A ceramic tube needs a metal closure that also holds the wire passing through it, both joints brazed and vacuum tight.

Measured from the tube's top face:

- The tube's end is 4.53 mm across over its metallising and 3.0 mm long, down to a shoulder. Its top edge has a 0.15 mm chamfer.
- A ring of 0.5 mm filler wire lies on that shoulder, under the closure.
- The wire is 1.3 mm in diameter, on the axis. A second filler ring lies round it on top of the closure.
- The next closure is centred 7.9 mm away and may differ by 500 V.

Use gaps of 0.035 mm a side on the ceramic and 0.025 mm on the wire. The wire may be pulled outward with 4 N; air pressure pushes the closure onto the tube with 1.7 N. Brazing is at 980 °C, bakes at 450 °C. Make 10,000 a year.

Kovar's expansion is near that of alumina, so the joint survives cooling. The cap is turned from bar, with the bore and the wire hole cut in one chucking. If they ran out of line, a 0.025 mm gap would close on one side.

The skirt has a 4.6 mm bore, 0.035 mm a side over the ceramic, and is 2.5 mm deep. The cap thus rests on the tube's end with its rim 0.5 mm above the shoulder, shutting the filler ring in. The skirt's wall is 0.4 mm, so the lap is six walls long.

The crown is 2.7 mm thick, all of it braze land round the wire: π x 1.3 x 2.7 = 11 mm², under 0.4 MPa at 4 N. Its hole is 1.35 mm. At 5.4 mm outside, the cap stays 2.5 mm from its neighbour. The top edge has a 0.4 mm radius, and the flat inside it seats the second ring.

The model, in OpenSCAD:

```openscad
// Cap, crown up. z = 0 is the skirt's rim; the tube's top face comes at z = CAP_LAP.

$fn = 96;

RIM_BREAK = 0.1;
CAP_D = 5.4;
CAP_H = 5.2;
CAP_R = 0.4;
SHELL_R = 0.2;
// the cap's skirt laps the ceramic; all its crown is braze land for the wire
CAP_BORE = 4.6;
CAP_LAP = 2.5;
WIRE_BORE = 1.35;

eps = 0.01;

// quarter arc that rounds the upper outer corner [x, y] of a profile
function round_corner(x, y, r) =
    [for (i = [0 : $fn / 4]) let (a = i * 360 / $fn)
        [x - r + r * cos(a), y - r + r * sin(a)]];

module body() {
    rotate_extrude()
        polygon(concat(
            [[0, 0], [CAP_D / 2 - RIM_BREAK, 0], [CAP_D / 2, RIM_BREAK]],
            round_corner(CAP_D / 2, CAP_H, CAP_R),
            [[0, CAP_H]]
        ));
}

module skirt_bore() {
    rotate_extrude()
        polygon(concat(
            [[0, -eps], [CAP_BORE / 2, -eps]],
            round_corner(CAP_BORE / 2, CAP_LAP, SHELL_R),
            [[0, CAP_LAP]]
        ));
}

module cap() {
    difference() {
        body();
        skirt_bore();
        translate([0, 0, -1])
            cylinder(d = WIRE_BORE, h = CAP_H + 2);
    }
}

cap();
```
